When a driverless cart has to be pushed by hand, a foot turns this crosswise shaft through 84 degrees, and two cranks on it lift the drive wheels. Positions are to each side of the cart's centre line. The shaft runs in plain bushes of 16 mm bore, from 158 to 170 mm. The cranks, 12 mm wide and bored 16 mm, sit at 129 mm with M6 set screws; their rollers press down with 520 N each at about 117 mm. A lever hub on one end and a pedal hub on the other have 16 mm sockets from 171.5 to 213.5 mm, with M6 cross bolts at 200 mm, parallel to the set screws. The foot brings in 13 N m, by 180 N on the pedal's tread, whose middle is 312 mm out. The shaft must slide in from one side, through bushes and cranks already in place. One per cart, 300 a year.

Because it goes in endways through everything, the shaft can have no shoulder. I use plain C45 bar, 422 mm long, chamfered 1 mm at both ends and ground to 15.95 mm to run in the bushes, then zinc-plated.

The load allows it. Each roller acts 47 mm inside its bush, so the middle bends to 520 x 47 / 402 mm³ = 61 MPa, and the shaft to about 70 MPa where flats weaken it under the cranks; 13 N m adds 16 MPa of shear. The foot also bends the overhanging end: its 180 N act 148 mm outside the bush, which makes 180 x 148 / 402 mm³ = 66 MPa there, still no more than at the flats.

What remains is to keep cranks, lever and pedal in step. Two flats, 1.5 mm deep and 10 mm wide at 129 mm, seat the set screws, so neither crank can creep round. Two 6.1 mm cross holes at 200 mm take the hubs' bolts. Flats and holes face the same way and are milled in one set-up, so both wheels rise together. The ends stop 2.5 mm short of the sockets' floors.

The model, in build123d:

```python
"""Cam shaft."""

from functools import cache
from build123d import *

PIN_D = 16
CAM_Y = 129
CAM_SHAFT_HALF, CAM_FLAT, CROSS_BOLT_Y = 211, 1.5, 200
SIDES = (-1, 1)


def outline(corners, plane=Plane.XY):
    """A face through corners (u, v), or (u, v, radius) where they are rounded."""
    with BuildSketch(plane) as sketch:
        Polygon(*[c[:2] for c in corners], align=None)
        for u, v, *radius in corners:
            if radius and radius[0]:
                fillet(sketch.vertices().sort_by_distance((u, v, 0))[0], radius[0])
    return sketch.sketch


def stepped(z, *steps, edge=0.5):
    """Corners (r, z) of a round outside or bore that starts at z, from steps (diameter, up to z), with both ends chamfered; edge < 0 for a bore."""
    corners = []
    for d, to in steps:
        corners += [(d / 2, z), (d / 2, to)]
        z = to
    (r0, z0), (r1, z1) = corners[0], corners[-1]
    return [(r0 - edge, z0), (r0, z0 + abs(edge)), *corners[1:-1], (r1, z1 - abs(edge)), (r1 - edge, z1)] if edge else corners


def section(outside, bore=None):
    """The half section that is revolved about Z."""
    return outline(outside + (bore or [(0, outside[0][1]), (0, outside[-1][1])])[::-1], Plane.XZ)


def holes(plane, *groups):
    """A sketch of round holes: groups of (diameter, centres)."""
    with BuildSketch(plane) as sketch:
        for d, centres in groups:
            with Locations(*centres):
                Circle(d / 2)
    return sketch.sketch


@cache
def make_cam_shaft():
    """Along Z, which lies across the vehicle; the flats for the cams' screws and the hubs' cross holes face X."""
    with BuildPart() as shaft:
        revolve(section(stepped(-CAM_SHAFT_HALF, (PIN_D - 0.05, CAM_SHAFT_HALF), edge=1)), Axis.Z)
        with Locations(*[(PIN_D / 2 - CAM_FLAT, 0, s * CAM_Y) for s in SIDES]):
            Box(5, PIN_D, 10, align=(Align.MIN, Align.CENTER, Align.CENTER), mode=Mode.SUBTRACT)
        extrude(holes(Plane.YZ, (6.1, [(0, s * CROSS_BOLT_Y) for s in SIDES])), PIN_D, both=True, mode=Mode.SUBTRACT)
    return shaft.part


result = make_cam_shaft()
```
